- A small door that closes the USB-C opening in a quadcopter's belly. Datum: craft centre, x outward through the socket, ground z = 0; mm.
- Opening: 24.4 wide about y 0.5, top at z 11.7 with 1.8 corner chamfers. It runs down through the wall and on into the floor, whose underside is at z 2.3, as far in as x 16.7.
- The wall is 1 thick. Its outer face follows a propeller duct of radius 27 about (48.4, -2.5) and must stay flush with it.
- Behind it: the socket's mouth at x 16.2, centre y 0, z 7.9. The clear opening is 8.3 x 2.6, with a tongue 6.7 x 0.7 set back 1.5.
- It is opened by fingernail, again and again, and must stay shut in the propellers' air and in a 30 g crash.
- Quantity: 12,000 a year.

A hinge or clip this small is easily broken, and the socket behind the opening can hold the door by itself. I mould door and plug as one piece in TPU, which survives being pulled out again and again.

The door is a 1 mm skin that continues the belly's wall and floor edge, with 0.1 mm of gap all round. From its back a stub reaches 2.5 mm into the socket. The stub is 0.2 mm smaller than the opening, and six ribs 0.6 mm wide stand out to a 0.1 mm squeeze on each side. Only the ribs are crushed, so it goes in easily and still grips. A pocket in the stub's end clears the socket's tongue.

The door weighs well under a gram, so a 30 g crash pulls on it with less than 0.3 N. A notch 7 mm long in the floor edge takes the fingernail.

CAD program (OpenSCAD, mm):

```openscad
// Port door. Soft door in the belly's rear left wall; the crush ribs of its stub hold in the video unit's socket.

$fn = 96;

ROTOR_X = 36;
ROTOR_Y = 32.5;
DUCT_R = 27;
WALL = 1.0;
DRAFT = 0.6;
GAP = 0.1;  // between mouldings that butt
SOFT_PRESS = 0.2;
SEAM_Z = 18.5;  // the frame lies above it; guards, belly and tail skid below
BELLY_Z = 2.3;
BELLY_EDGE = 1.5;
BELLY_END_Y = 45.5;
BELLY_SIDE = [[-22.5, BELLY_Z], [24, BELLY_Z], [33, 10], [BELLY_END_Y, 10]];
DOOR_W = 24.4;  // it passes the 12.35 x 6.5 overmould of a USB Type-C plug
DOOR_START = 16.7;
DOOR_SHIFT = 0.5;
DOOR_TOP = 11.7;
DOOR_CORNER = 1.8;  // chamfers of the upper corners
DOOR_HEEL = 2.4;  // and of those in the floor
DOOR_R = 1;  // and their radius
NAIL_W = 1.1;
NAIL_L = 7;
STUB_L = 2.5;  // the door's stub holds by six crush ribs
CRUSH_W = 0.6;
CRUSH_AT = 2;
USB_W = 8.9;
USB_H = 3.2;
USB_TONGUE = [6.7, 0.7];
SPREADER_Z = 5;
SPREADER_T = 0.8;
VIDEO_Z = SPREADER_Z + SPREADER_T;
VIDEO_PORT = [16.2, 2.1];

function lean(height, angle = DRAFT) = height * tan(angle);

// A symmetric outline from its +x half.
function whole(half) = concat(half, [for (i = [len(half) - 1 : -1 : 0]) [-half[i][0], half[i][1]]]);

// A convex outline with rounded corners, smaller by the play all round.
module rounded(points, radius, play = 0) {
    offset(r = radius - play) offset(delta = -radius) polygon(points);
}

// A side outline (y, z), extruded from x0 to x1.
module across(x0, x1) {
    translate([x0, 0, 0]) rotate([90, 0, 90]) linear_extrude(x1 - x0) children();
}

module block(x0, x1, y0, y1, z0, z1) {
    translate([x0, y0, z0]) cube([x1 - x0, y1 - y0, z1 - z0]);
}

// The bore round the rear left propeller.
module belly_duct(wall = 0) {
    top = 32;
    knee = BELLY_Z + BELLY_EDGE + 0.4 * wall;
    r_knee = DUCT_R + wall + lean(SEAM_Z - knee);
    r_top = DUCT_R + wall + lean(SEAM_Z - top);
    flare = BELLY_EDGE + 0.5;
    translate([ROTOR_X, ROTOR_Y, 0])
        rotate_extrude($fn = 360)
            polygon([[0, knee - flare], [r_knee + flare, knee - flare], [r_knee, knee], [r_top, top], [0, top]]);
}

// The belly's floor and the slope behind it; with a wall, the room inside.
module belly_stock(wall = 0) {
    across(-40, 40)
        offset(delta = -wall)
            polygon(concat([[BELLY_SIDE[0][0], 40]], BELLY_SIDE, [[BELLY_END_Y, 40]]));
}

module belly_shell() {
    difference() {
        belly_stock();
        difference() {
            belly_stock(WALL);
            belly_duct(WALL);
        }
    }
}

// The port door's outline, with cut and rounded corners; its own +x points to the rear left duct.
module door_box(play = 0) {
    half = DOOR_W / 2;
    end = DOOR_START + 12;
    front = whole([[half + lean(DOOR_TOP), -2], [half, DOOR_TOP - DOOR_CORNER], [half - DOOR_CORNER, DOOR_TOP]]);
    heel = DOOR_START + DOOR_HEEL + 1;
    plan = [[end + 2, half + 1], [heel, half + 1], [DOOR_START, half - DOOR_HEEL],
            [DOOR_START, DOOR_HEEL - half], [heel, -half - 1], [end + 2, -half - 1]];
    translate([0, DOOR_SHIFT, 0])
        intersection() {
            across(DOOR_START, end) rounded(front, DOOR_R, play);
            linear_extrude(SEAM_Z) rounded(plan, DOOR_R, play);
        }
}

module nail_notch(x0, x1, top) {
    block(x0, x1, DOOR_SHIFT - NAIL_L / 2, DOOR_SHIFT + NAIL_L / 2, 0, top);
}

module stub_section() {
    shell_w = USB_W - 0.6;
    shell_h = USB_H - 0.6;
    slot_w = shell_w - 2 * GAP;
    slot_h = shell_h - 2 * GAP;
    hull()
        for (side = [-1, 1])
            translate([side * (slot_w - slot_h) / 2, 0]) circle(d = slot_h);
    square([shell_w + SOFT_PRESS, CRUSH_W], center = true);
    for (side = [-1, 1])
        translate([side * CRUSH_AT, 0]) square([CRUSH_W, shell_h + SOFT_PRESS], center = true);
}

reach = VIDEO_PORT[0];
z = VIDEO_Z + VIDEO_PORT[1];
width = USB_TONGUE[0];
thick = USB_TONGUE[1];

difference() {
    union() {
        intersection() {
            rotate([0, 0, -45]) belly_shell();
            door_box(GAP);
        }
        across(reach - STUB_L, reach - STUB_L + 10) translate([0, z]) stub_section();
    }
    block(reach - 3, reach - 1, -width / 2 - GAP, width / 2 + GAP, z - thick / 2 - GAP, z + thick / 2 + GAP);  // room for the tongue
    rotate([0, 0, -45]) belly_duct();
    nail_notch(DOOR_START, DOOR_START + NAIL_W, BELLY_Z + 2);
}
```
